We need the front half of a toy cat's head, with muzzle, nose and whiskers. Datum: neck axis, x up, y sideways, z forward; the rear half meets it at z 0. All in mm.

The rear half is held by 2.6 mm screws from behind at (46, ±48.5) and (84, ±22). The head turns by hand on a neck 28 across, whose 36 mm flange starts at x 5.6. A 25 x 2 O-ring on the neck, at x 2.55, rubs in the head's bore and holds the head where it is turned. The collar below ends at x 1. Ten leads of 0.6 come up through the neck and must not tug at their joints.

Each eye has a flat-backed rim, 34 x 38, centred at (59, ±26, 36.4) and facing 22° up and 22° outward. Behind it a lamp board is screwed at x 49 and 69, y ±24, z 24, with 2.2 mm screws. An infrared receiver with a 4 mm lens looks out of the crown on the neck axis, seated at x 95.4.

Indoor use, 100,000 a year.

The shell is moulded in ABS with 2 mm walls, nearly 4 mm round the neck bore and the receiver's hole, and pulled straight forward, so every feature has to open that way. The eye seats face 22° up and out, but their pockets run out along z, which avoids side cores. A 13 mm hole in each seat lets the lamp through.

The neck bore, 28.3 mm, and the receiver's hole are each split on the seam. The head therefore closes round the neck and traps its flange.

A braced rib at x 12 stops 0.2 mm short of the seam. I ask for the same rib in the rear half, also 0.2 mm short; the 0.4 mm left between them pinches the 0.6 mm leads by 0.2 mm. The leads and the two ribs can each be 0.05 mm off, 0.15 mm in all, so the gap still pinches by 0.05 mm at worst. A gap of 0.55 mm would pinch by only 0.05 mm to begin with, and some leads would lie loose and tug at their joints.

Screw bosses are 5.6 mm across and the lamp posts 4.8, with 0.5 mm root radii, since larger ones would sink the visible face. Whiskers and lashes stand 0.5 mm proud. The brow line is cut 0.5 mm deep, and its upper edge leans 45° toward the temples, where the forehead is steep, so no feather edge is left.

The part in build123d (millimetres):

```python
"""Face shell."""

import math
from bisect import bisect
from collections import namedtuple
from functools import cache
from itertools import accumulate
from build123d import *

WALL = 2.0
GROOVE = 0.8
DRAFT, TAPER = 0.75, 0.6  # of walls; of bores and seats
ROOT_R, CORNER_R = 0.8, 1  # roots of ribs and bosses that carry load, and inside corners of thin and of full walls
POST_R = 0.5  # roots of posts and ribs behind a face that shows, where more would sink
LEDGE = 45  # on a steep flank, the edge of a groove or recess that lies lower in z leans out from the pull
Screw = namedtuple("Screw", "d length head high pilot clear boss well")
BIG = Screw(2.6, 8, 4.9, 2.16, 2.05, 2.9, 5.6, 5.5)
SMALL = Screw(2.2, 6.5, 4.2, 1.83, 1.75, 2.5, 4.8, 4.7)


def even_sided(*rows):
    return tuple((x, -half, half, top, n) for x, half, top, n in rows)


NECK_RING, NECK_FLOOR = 28, (1.35, 5.2)
NECK_BORE = 28.3
LEAD_GRIP = (12, 0.4)  # height of the two ribs that pinch the head's leads, and their gap
LAMP_PITCH = 20
HEAD = ((5, 30, 29, 30, 2), (8, 36.5, 34.5, 36.5, 2.1), (14, 44, 40.5, 42, 2.1), (24, 51.5, 47, 47.5, 2.1), (36, 55.5, 51, 49.5, 2.2), (48, 56, 52, 48, 2.3),
        (60, 54, 50.5, 44, 2.35), (72, 48.5, 46, 37.5, 2.3), (83, 40, 38, 29.5, 2.2), (92, 28, 27.5, 20, 2.1), (97.5, 14, 14, 10, 2), (99.3, 0, 0, 0, 2))
FACE = even_sided(*((x, half, deep, n) for x, half, _, deep, n in HEAD))
CHIN_RING, CROWN_FLAT = (33.5, 5.6), 95.4
MUZZLE_Z = 35
MUZZLE = even_sided((17, 0, 0, 2), (19.5, 12, 13, 2), (26, 20, 21.5, 2), (35, 22.5, 26, 2), (43, 19.5, 25, 2), (48.5, 11, 15, 2), (50.5, 0, 0, 2))
NOSE = ((37.6, 0, 1.6), (45.2, 8.2, 2), (46.2, 0, 16), (45.2, -8.2, 2))
MOUTH = ((38.6, 0.9), (33.5, 0.9, 4), (31.5, 7, 5), (33, 11.8, 4), (36.5, 12.6))
WHISKERS = (((36.3, 37), (34.7, 22)), ((30.2, 36), (31.3, 21.5)), ((24.4, 32.5), (27.2, 19.5)))
BROW = ((77.4, 42.5), (80.2, 37.5), (80, 33), (82.6, 22), (85.4, 11, 50))
CREST = (88.5, 95.5, 1.4)
LASH = ((71, 13.5), (77.5, 20, 14), (78, 33, 14), (69, 42.6, 10), (66.5, 44.2), (66.8, 48), (64.6, 44.6), (63, 44.6), (61.8, 48.6), (60.5, 42), (66, 30))
EYE_AT, EYE_UP, EYE_OUT = (59, 26, 36.4), 22, 22  # centre and tilt of its seat
EYE_RIM = ((-9, -19, 1.5), (5, -17.6, 17), (17.6, -7, 16), (17.6, 9, 16), (7, 19.4, 16), (-7, 18.4, 16), (-17, 6, 16), (-15.8, -8, 20))
EYE_LAMP_Z = 24
HEAD_SCREWS = tuple((x, side * y) for x, y in ((46, 48.5), (84, 22)) for side in (1, -1))
EYE_IR_D = 4  # the remote's receiver in the crown
RIB = 1.1


def sin(a):
    return math.sin(math.radians(a))


def cos(a):
    return math.cos(math.radians(a))


def tan(a):
    return math.tan(math.radians(a))


def arch(x, y0, y1, n, foot, top, slope):
    """Half a section across X: it stands on z = foot from y0 to y1 and reaches top. n: 2 an ellipse, 3 full. slope is its draft."""
    y, half, high = (y0 + y1) / 2, (y1 - y0) / 2, top - foot
    lean, turns = min(slope * abs(high), 0.6 * half), [k * math.pi / 200 for k in range(201)]
    rise = [abs(math.sin(t)) ** (2 / n) if 0 < k < 200 else 0 for k, t in enumerate(turns)]
    fine = [Vector(x, y + (half - lean * r) * math.copysign(abs(math.cos(t)) ** (2 / n), math.cos(t)), foot + high * r) for t, r in zip(turns, rise)]
    run = [0, *accumulate((b - a).length for a, b in zip(fine, fine[1:]))]
    spots = [(bisect(run, s := run[-1] * k / 12) - 1, s) for k in range(1, 12)]
    points = [fine[0], *(fine[i] + (fine[i + 1] - fine[i]) * ((s - run[i]) / (run[i + 1] - run[i])) for i, s in spots), fine[-1]]
    ways = [Vector(0, -lean, way * high).normalized() * (run[-1] / 12) for way in (1, -1)]
    return Wire([Edge.make_spline(points, ways, parameters=list(range(13)), scale=False), Edge.make_line(points[-1], points[0])])


def stride(a, b):
    return math.hypot(b[0] - a[0], max(abs(v - u) for u, v in zip(a[1:4], b[1:4])))


def between(rows, column, s):
    """The row at which column has the value s."""
    i = min(max(bisect(column, s), 1), len(rows) - 1)
    return [u + (v - u) * (s - column[i - 1]) / (column[i] - column[i - 1]) for u, v in zip(rows[i - 1], rows[i])]


@cache
def flowing(rows, wall=0.0):
    """Many rows (x, y0, y1, height, n) on smooth curves through the given ones, or wall inside them. A row without height is a round end."""
    if wall:
        outer, inner = flowing(rows), []
        xs, most, least = [r[0] for r in outer], *((max, min) if wall > 0 else (min, max))
        first, last = rows[0][0] + wall * (not rows[0][3]), rows[-1][0] - wall * (not rows[-1][3])
        for k in range(301):
            x = first + (last - first) * (1 - cos(0.6 * k)) / 2
            lo, hi = max(x - abs(wall), xs[0]), min(x + abs(wall), xs[-1])
            near = [between(outer, xs, lo + (hi - lo) * (1 - cos(4.5 * j)) / 2) for j in range(41)]
            ball = [(r, math.copysign(math.sqrt(max(wall ** 2 - (r[0] - x) ** 2, 0)), wall)) for r in near]
            inner.append([x, most(r[1] + b for r, b in ball), least(r[2] - b for r, b in ball), least(r[3] - b for r, b in ball), near[20][4]])
        return inner
    steps = [stride(a, b) for a, b in zip(rows, rows[1:])]
    rates = [[(v - u) / h for u, v in zip(a, b)] for a, b, h in zip(rows, rows[1:], steps)]
    ends = [rate if row[3] else [0, *(1.1 * r for r in rate[1:])] for row, rate in ((rows[0], rates[0]), (rows[-1], rates[-1]))]
    slopes = [ends[0], *([(p * k + q * h) / (h + k) for p, q in zip(a, b)] for a, b, h, k in zip(rates, rates[1:], steps, steps[1:])), ends[1]]
    return [[(1 + 2 * t) * (1 - t) ** 2 * a + t * (1 - t) ** 2 * h * p + t * t * (3 - 2 * t) * b + t * t * (t - 1) * h * q
             for a, b, p, q in zip(rows[k], rows[k + 1], slopes[k], slopes[k + 1])]
            for k, h in enumerate(steps) for t in (i / 30 for i in range(30))] + [list(rows[-1])]


def seam_z(seam, x):
    """The seam's height at x: 0 if no seam is given, as in this part; else it climbs from -seam[0] to 0 between seam[1] and seam[2]."""
    return -seam[0] * min(max((seam[2] - x) / (seam[2] - seam[1]), 0), 1) if seam else 0


@cache
def hull(rows, wall=0.0, side=1, seam=None):
    """A smooth half body along X on one side of the seam, which it passes a little. With wall: what lies so far inside it (outside, if negative)."""
    fine = [r for r in flowing(rows, wall) if r[3] > 1.5 and r[2] - r[1] > 3]
    run = [0, *accumulate(stride(a, b) for a, b in zip(fine, fine[1:]))]
    count = min(max(round(run[-1] / 7), 14), 30)
    cuts = [between(fine, run, run[-1] * k / (count - 1)) for k in range(count)]
    near = [(cuts[max(k - 1, 0)], cuts[min(k + 1, count - 1)]) for k in range(count)]
    steep = [min(math.hypot(1, max(abs(b[1] - a[1]), abs(b[2] - a[2])) / (b[0] - a[0])), 4) for a, b in near]
    return Solid.make_loft([arch(x, y0, y1, n, seam_z(seam, x) - side * (0.7 + 0.15 * wall), seam_z(seam, x) + side * high, tan(1.5) * s)
                            for (x, y0, y1, high, n), s in zip(cuts, steep)])


def roof(rows, at, wall=WALL, side=1, seam=None):
    """The height of a shell's inside over a place."""
    fine = flowing(rows, wall)
    x, y0, y1, high, n = between(fine, [r[0] for r in fine], at[0])
    return seam_z(seam, x) + side * high * max(1 - abs((2 * at[1] - y0 - y1) / (y1 - y0)) ** n, 0) ** (1 / n)


def outline(points, grow=0.0, z=0.0):
    """A closed wire through corners (x, y) or (x, y, radius), grown all round."""
    corners = [(Vector(p[0], p[1], z), p[2] if len(p) > 2 else 0) for p in points]
    if sum(a.cross(b).Z for (a, _), (b, _) in zip(corners, corners[1:] + corners[:1])) < 0:
        corners.reverse()
    runs = []
    for (a, before), (b, r), (c, after) in zip(corners[-1:] + corners[:-1], corners, corners[1:] + corners[:1]):
        u, v = (b - a).normalized(), (c - b).normalized()
        m, n, turn = Vector(u.Y, -u.X), Vector(v.Y, -v.X), math.atan2(u.cross(v).Z, u.dot(v))
        reach = min(r * abs(math.tan(turn / 2)), (b - a).length * (0.48 if before else 0.9), (c - b).length * (0.48 if after else 0.9))
        r = reach / math.tan(turn / 2) if reach else 0
        runs.append((b - u * reach + m * grow, b - u * reach - m * r + (m + n).normalized() * (r + grow),
                     b + v * reach + n * grow) if reach else (b + (m + n) * (grow / (1 + m.dot(n))),))
    edges = []
    for this, following in zip(runs, runs[1:] + runs[:1]):
        if len(this) > 1:
            edges.append(Edge.make_three_point_arc(*this))
        edges.append(Edge.make_line(this[-1], following[0]))
    return Wire(edges)


def prism(points, z0, z1, draft=0.0, grow=0.0):
    """The outline at z0, carried to z1; it widens on the way by draft, or narrows if that is negative."""
    if not draft:
        return Solid.extrude(Face(outline(points, grow, z0)), (0, 0, z1 - z0))
    return Solid.make_loft([outline(points, grow, z0), outline(points, grow + abs(z1 - z0) * tan(draft), z1)], ruled=True)


def box(x0, y0, x1, y1, r=0):
    return (x0, y0, r), (x1, y0, r), (x1, y1, r), (x0, y1, r)


def flipped(points):
    return tuple((p[0], -p[1], *p[2:]) for p in points)


def whole(half):
    """An outline from its half at +y."""
    return (*half, *flipped([p for p in half if p[1]][::-1]))


def band(line, width):
    """The outline of a strip along a line of corners."""
    sides = ([], [])
    for k, p in enumerate(line):
        a, b, c = (Vector(*q[:2]) for q in (line[max(k - 1, 0)], p, line[min(k + 1, len(line) - 1)]))
        u, v = ((b - a) if k else (c - b)).normalized(), ((c - b) if k < len(line) - 1 else (b - a)).normalized()
        for side, way in zip(sides, (1, -1)):
            q = b + Vector(u.Y + v.Y, -u.X - v.X) * (way * width / 2 / (1 + u.dot(v)))
            side.append((q.X, q.Y, p[2] + math.copysign(width / 2, way * u.cross(v).Z) if len(p) > 2 else 0))
    return (*sides[0], *sides[1][::-1])


def sills(body, points, side, grow=-0.1):
    """Fill the crevice behind the wall that lies lower in z, of a groove or recess with this outline, where that wall would stand on a steep flank as a feather edge."""
    pull, runs = Vector(0, 0, side), []

    def rim(edge, t):
        """The skin over a place on the outline, the way out of the outline there, and how steeply the skin falls that way."""
        at, normal = max(body.find_intersection_points(Axis(edge @ t, pull)), key=lambda hit: hit[0].dot(pull), default=(None, pull))
        out = (edge % t).cross(Vector(0, 0, 1))
        return at, out, out.dot(normal)

    def section(at, out, past):
        at, ramp = at + Vector(0, 0, 1).cross(out) * past, out + pull / tan(LEDGE)
        low, high = at - ramp * GROOVE, at + ramp * GROOVE
        return Wire.make_polygon([low, high, Vector(high.X, high.Y, -side * 13), Vector(low.X, low.Y, -side * 13)])

    for edge in outline(points, grow).edges():
        if rim(edge, 0.5)[2] > cos(LEDGE - 5):
            if runs and (runs[-1][-1] @ 1 - edge @ 0).length + (runs[-1][-1] % 1 - edge % 0).length < 0.01:
                runs[-1].append(edge)
            else:
                runs.append([edge])
    paths = [(path := Wire(run), 2 + int(path.length / 3)) for run in runs]
    return [Solid.make_loft([section(*rim(path, k / count)[:2], 0.4 * (2 * k / count - 1)) for k in range(count + 1)]) for path, count in paths]


def turned(profile, at=(0, 0)):
    """A solid of revolution from corners (r, z) or (r, z, radius)."""
    return Pos(*at) * Solid.revolve(Face(Plane.XZ * outline(profile)), 360, Axis.Z)


def cone(at, z0, z1, d, draft=DRAFT):
    """d across at z0, and wider by draft toward z1."""
    return turned(((0, z0), (d / 2, z0), (d / 2 + abs(z1 - z0) * tan(draft), z1), (0, z1)), at)


def rooted(half, top, floor, r=ROOT_R, draft=DRAFT):
    """One flank of a rib or boss, as corners (across, z): half wide at its top, and flared where it runs into the floor."""
    way = math.copysign(1, floor - top)
    foot, sunk = half + abs(floor - top) * tan(draft), floor + 0.05 * way
    return (half, top), (foot, sunk, r), (foot + 1.2 * r, sunk), (foot + 1.2 * r, floor + 0.5 * way)


def pilot(at, z0, z1, screw):
    """The hole in which a screw cuts its thread, with a lead-in."""
    r, way = screw.pilot / 2, math.copysign(1, z1 - z0)
    return turned(((0, z0), (r + 0.3, z0), (r, z0 + 0.3 * way), (r - abs(z1 - z0) * tan(TAPER), z1), (0, z1)), at)


def past_seam(side, seam=None):
    """All that lies on that side of the seam."""
    line = ((-200, -seam[0]), (seam[1], -seam[0]), (seam[2], 0), (200, 0)) if seam else ((-200, 0), (200, 0))
    return Plane.XZ * prism((*line, (200, side * 150), (-200, side * 150)), -150, 150)


CUT, KEEP = Mode.SUBTRACT, Mode.INTERSECT
UPRIGHT = Location(Plane((0, 0, 0), x_dir=(0, 0, 1), z_dir=(1, 0, 0)))  # the head's frame on the neck's
ON_NECK = UPRIGHT.inverse()
LAMP_POSTS = tuple((EYE_AT[0] + end * LAMP_PITCH / 2, side * (EYE_AT[1] - 2)) for side in (1, -1) for end in (1, -1))


def eye_frame(side):
    normal = Vector(sin(EYE_UP), side * cos(EYE_UP) * sin(EYE_OUT), cos(EYE_UP) * cos(EYE_OUT))
    return Plane((EYE_AT[0], side * EYE_AT[1], EYE_AT[2]), x_dir=Vector(1, 0, 0) - normal * normal.X, z_dir=normal)


def sided(points, side):
    return points if side > 0 else flipped(points)


def eye_pocket(side, wall):
    """The rim's flat seat, and all that lies before it."""
    frame, lean = eye_frame(side), Vector(0, 0, 0.6)
    rim = frame * outline(sided(EYE_RIM, side), 0.45 + wall, -wall)
    return Solid.extrude(Face(Pos(*(frame.from_local_coords(lean) - frame.origin - Vector(0, 0, 0.6 / frame.z_dir.Z))) * rim), (0, 0, 25))


def neck_ring(side, wall):
    """The round foot of a head shell; its floor has draft."""
    low = NECK_FLOOR[bool(wall)]
    profile = ((0, -2), (NECK_RING - wall, -2), (NECK_RING - wall, 14), (0, 14)) if wall else ((0, -2), (NECK_RING, -2), (NECK_RING, CHIN_RING[1] - 1, ROOT_R),
                                                                                               (CHIN_RING[0], CHIN_RING[1]), (CHIN_RING[0] + 0.8, 9), (0, 9))
    ring = ((ON_NECK * turned(profile)) & (Plane.XZ * prism(((low, -side), (low + 41 * tan(0.55), 40 * side), (20, 40 * side), (20, -side)), -40, 40))).solid()
    return ring.fillet(CORNER_R, ring.faces().sort_by(Axis.X)[0].edges().filter_by(GeomType.LINE, reverse=True)) if wall else ring


def under_crown(side):
    """Leaves a flat in the crown for the receiver."""
    return Plane.XZ * prism(((CROWN_FLAT + 3 * tan(1), -3 * side), (CROWN_FLAT - 40 * tan(1), 40 * side), (110, 40 * side), (110, -3 * side)), -40, 40)


def seam_holes():
    """For the neck and the receiver; each shell has half of them."""
    return [ON_NECK * cone((0, 0), -3, NECK_FLOOR[1] + 2, NECK_BORE, 0), ON_NECK * cone((0, 0), CROWN_FLAT - 3, 110, EYE_IR_D + 0.1, 0)]


def lead_grip(side):
    """A braced rib in each shell; between them the leads are pinched, so that turning the head doesn't pull at their solder joints."""
    x, gap = LEAD_GRIP
    brace = [(along, way * y, *r) for way in (1, -1) for y, along, *r in rooted(RIB / 2, x + 6, x + RIB, draft=0)[::way]]
    return prism(box(x, -5, x + RIB, 5), side * gap / 2, side * 50, 0.5) + prism(brace, side * 5, side * 50, 0.5)


def muzzle(wall):
    return Pos(0, 0, MUZZLE_Z) * hull(MUZZLE, wall)


with BuildPart() as room:
    add(hull(FACE, WALL) - prism(box(-10, -70, 8, 70), -2, 60, DRAFT))
    add([muzzle(WALL), neck_ring(1, WALL)])
    add([under_crown(1), *(eye_pocket(side, 1.8) for side in (1, -1))], mode=CUT)
    add([lead_grip(1), *(cone(at, 0, 50, BIG.boss) for at in HEAD_SCREWS), *(cone(at, EYE_LAMP_Z, 50, SMALL.boss) for at in LAMP_POSTS)], mode=CUT)
    fillet(room.edges(Select.NEW), POST_R)
with BuildPart() as lashes:
    add([prism(sided(mark, side), 10, 50, -0.5) for mark in (LASH, *(band(line, 1.5) for line in WHISKERS)) for side in (1, -1)])
    add(hull(FACE, -0.5), mode=KEEP)
with BuildPart() as crest:
    add(prism(box(CREST[0], -CREST[2], CREST[1], CREST[2], 1.3), 8, 30, -1))
    add(hull(FACE, -1.1), mode=KEEP)
with BuildPart() as brow:
    add(prism(band(whole(BROW), 0.9), 8, 45, 0.6))
    add(hull(FACE, 0.5), mode=CUT)
    add(sills(hull(FACE), band(whole(BROW), 0.9), 1, -0.05), mode=CUT)
with BuildPart() as nose:
    add(prism(NOSE, 52, 70, -3))
    add(muzzle(-1.1), mode=KEEP)
with BuildPart() as mouth:
    add([prism(band(sided(MOUTH, side), 1.1), 52, 66) for side in (1, -1)])
    add(muzzle(0.5), mode=CUT)
with BuildPart() as shell:
    add(hull(FACE))
    add(muzzle(0))
    fillet(shell.edges(Select.NEW), CORNER_R)
    add([neck_ring(1, 0), lashes.part, crest.part])
    add([brow.part, mouth.part, past_seam(-1)], mode=CUT)
    add(nose.part)
    add([eye_pocket(side, 0) for side in (1, -1)], mode=CUT)
    add(room.part, mode=CUT)
    add([*seam_holes(), *(cone((EYE_AT[0], side * EYE_AT[1]), 26, 50, 13, 0) for side in (1, -1))], mode=CUT)
    add([*(pilot(at, 0, roof(FACE, at) - 2.5, BIG) for at in HEAD_SCREWS), *(pilot(at, EYE_LAMP_Z, EYE_LAMP_Z + 5.9, SMALL) for at in LAMP_POSTS)], mode=CUT)

result = shell.part
```
